The sensors of an inspection drone look out through an opening in its nose, 94 × 62 mm with 9 mm corner radii. Something must close the space round the lenses against rain at IP43 and look tidy behind the front panel's windows.

It lies in a 2 mm deep space between the panel and the flange of the sensor bracket, which press on it. From the opening's centre, in mm across and up, these pass through it to the panel's rear face:

- thermal lens, 31 across, at (−21, 12)
- pilot's camera, 19 square, at (23, 13)
- two rangefinder lenses, 12 across, at (±11, −17.5)
- two lamps, 13 across, at (±34, −16.5)

The sensors are changed now and then, from the front. Quantity: 40 a year.

Six round or square bodies have to be sealed at once, and their positions stray a little. A rigid plate would need a ring for each. A rubber sheet can do it with its own holes.

I cut it from 2 mm EPDM, which stands weather and fills the space between panel and flange. The round holes are 0.6 mm under the barrels' diameters, for example 30.4 mm on the thermal lens, and the square one is 18.4 mm, so each edge grips. The outline is 93.2 × 61.2 mm, which drops into the opening with 0.4 mm all round.

The narrowest web, above the thermal lens, is 3.4 mm. Laser cutting makes all the holes in one setting without a die. The mask needs no glue, so it peels off when a sensor is changed.

The part in build123d (millimetres):

```python
"""Nose mask. A rubber face behind the panel; its holes grip the lens barrels and the pilot's camera, and keep the rain out.
x is across and y up, from an origin 162 below the opening's centre; z = 0 is the face on the bracket's flange."""

from build123d import *

PORT = (94, 62)
PORT_Z = 162
PORT_R = 9
THERMAL, THERMAL_D = (-21, 174), 34
PILOT = (23, 175)
PILOT_CASE = (19, 19)
LIDAR, LIDAR_LENS, LIDAR_PITCH = (0, 144.5), 12, 22
LAMPS, LAMP_D = [(-34, 145.5), (34, 145.5)], 13
MASK_T = 2
CUT = Mode.SUBTRACT


def grown(size, by):
    return (size[0] + 2 * by, size[1] + 2 * by)


LENSES = [(THERMAL, THERMAL_D - 3), *[((LIDAR[0] + s * LIDAR_PITCH / 2, LIDAR[1]), LIDAR_LENS) for s in (-1, 1)], *[(p, LAMP_D) for p in LAMPS]]

with BuildPart() as mask:
    with BuildSketch():
        with Locations((0, PORT_Z)):
            RectangleRounded(*grown(PORT, -0.4), PORT_R)
        for place, d in LENSES:
            with Locations(place):
                Circle(d / 2 - 0.3, mode=CUT)
        with Locations(PILOT):
            RectangleRounded(*grown(PILOT_CASE, -0.3), 1.7, mode=CUT)
    extrude(amount=MASK_T)

result = mask.part
```
